A gear swings back 49° after each step of an indexing table. At the end of that swing, this piece, carried on the gear, has to press a locking pawl shut and keep it shut, even without air.

Datum: gear axis, angles anticlockwise, gear at the end of its return, which is also anticlockwise.

- The gear's flat top is the seat. The gear is 18 mm thick and may be drilled inside radius 59.
- The pawl's back is a 5 mm flat that passes through radius 52 at 102° and runs on 4 mm beyond, anticlockwise. It leans 4° from the tangent and pushes outward with up to 2.8 kN.
- The pawl turns on a pin at radius 51, 122°, and lies 3.8 to 13.8 mm above the seat. It starts 14.5° open and must be led shut without a jerk.
- Room: radius 43 to 66, 20° to 108°, 13 mm high.
- The position must survive a strip-down.
- Greased steel on steel; 300 a year.

The nose slides under load and the foot only has to sit still. O1 allows both: milled from one piece, hardened at the nose, ground on the dwell.

The dwell lies at the pawl's own 4°. Pushed outward, the pawl can drive the gear away only if friction is under tan 4° = 0.07; greased steel gives about 0.1. The nose has a 2 mm radius, on which the pawl first rides.

The nose reaches past the foot like a bracket. At its root it is 11.5 mm deep and 12 mm thick, so 2.8 kN at 12 mm gives about 130 MPa, and a 5.5 mm radius eases the corner.

The foot lies between radii 44 and 64. Two dowels, 34 mm apart, fix its place for good, and two M5 screws with sunk heads hold it down. The dowel holes are stepped, so the dowels cannot climb out, and a 4 mm hole lets them be knocked out.

The model, in CadQuery:

```python
"""Ramp."""

from math import cos, radians, sin
import cadquery as cq


def polar(radius, angle):
    return radius * cos(radians(angle)), radius * sin(radians(angle))


POCKET_CORNER = 0.5
COUNTERBORE = {5: (5.5, 9.5, 5.5), 6: (6.6, 11, 6.5)}  # clearance hole, counterbore, its depth
DOWEL_D, DOWEL_L, KNOCK_OUT_D = 6, 16, 4  # ISO 2338 m6
BLOCK_T = 12
DWELL_R, DWELL_AT, DWELL_SLOPE, DWELL_LAP = 52, 102, 4, 2
RAMP_INSIDE, RAMP_OUTSIDE, RAMP_FOOT, RAMP_END, RAMP_NOSE_R = 44, 64, 81, 32, 2
RAMP_DOWELS, RAMP_SCREWS = ([polar(DWELL_R, angle) for angle in angles] for angles in ((76, 38), (65, 49)))

DOWEL_CORE = DOWEL_D - 0.2
DOWEL_SEAT_REAMED, DOWEL_SEAT_DRILLED = DOWEL_L / 2 + 0.5, DOWEL_L / 2 + 1


def dowel_seats(points, thickness):
    """Stepped holes from the underside, which keep the dowels in."""
    base = cq.Workplane("XY").pushPoints(points)
    reamed = base.circle(DOWEL_D / 2).extrude(DOWEL_SEAT_REAMED)
    drilled = base.circle(DOWEL_CORE / 2).extrude(DOWEL_SEAT_DRILLED)
    knock_out = base.circle(KNOCK_OUT_D / 2).extrude(thickness)
    return reamed.union(drilled).union(knock_out)


def eased_pockets(points, d, floor, length):
    """Pockets along +Z whose floor has a round corner."""
    return (
        cq.Workplane("XY", origin=(0, 0, floor))
        .pushPoints(points)
        .circle(d / 2)
        .extrude(length)
        .faces("<Z")
        .edges()
        .fillet(POCKET_CORNER)
    )


def dwell(along):
    """A point of the flat on which the ramp meets the locking pawl: along it the way the gear returns."""
    x, y = polar(DWELL_R, DWELL_AT)
    angle = radians(DWELL_AT - DWELL_SLOPE)
    return x - along * sin(angle), y + along * cos(angle)


RAMP_FLAT = (-12, DWELL_LAP / 2 + RAMP_NOSE_R)


def ramp_block():
    """About the table's axis: a foot on the gear, and a nose that reaches over the locking pawl."""
    root, nose = dwell(RAMP_FLAT[0]), dwell(RAMP_FLAT[1])
    crown_at = DWELL_AT + 2
    crown = polar(RAMP_OUTSIDE, crown_at)
    foot = polar(RAMP_INSIDE, RAMP_FOOT)
    end_inside, end_outside = polar(RAMP_INSIDE, RAMP_END), polar(RAMP_OUTSIDE, RAMP_END)
    block = (
        cq.Workplane("XY")
        .moveTo(*crown)
        .lineTo(*nose)
        .lineTo(*root)
        .lineTo(*foot)
        .threePointArc(polar(RAMP_INSIDE, (RAMP_FOOT + RAMP_END) / 2), end_inside)
        .lineTo(*end_outside)
        .threePointArc(polar(RAMP_OUTSIDE, (RAMP_END + crown_at) / 2), crown)
        .close()
        .extrude(BLOCK_T)
    )
    corners = [(root, 5.5)] + [(corner, RAMP_NOSE_R) for corner in (crown, nose, foot, end_inside, end_outside)]
    for (x, y), radius in corners:
        block = block.edges("|Z").edges(cq.selectors.NearestToPointSelector((x, y, BLOCK_T / 2))).fillet(radius)
    return block


clear, sink, depth = COUNTERBORE[5]

result = (
    ramp_block()
    .cut(eased_pockets(RAMP_SCREWS, sink, BLOCK_T - depth, depth))
    .cut(cq.Workplane("XY").pushPoints(RAMP_SCREWS).circle(clear / 2).extrude(BLOCK_T))
    .cut(dowel_seats(RAMP_DOWELS, BLOCK_T))
)
```
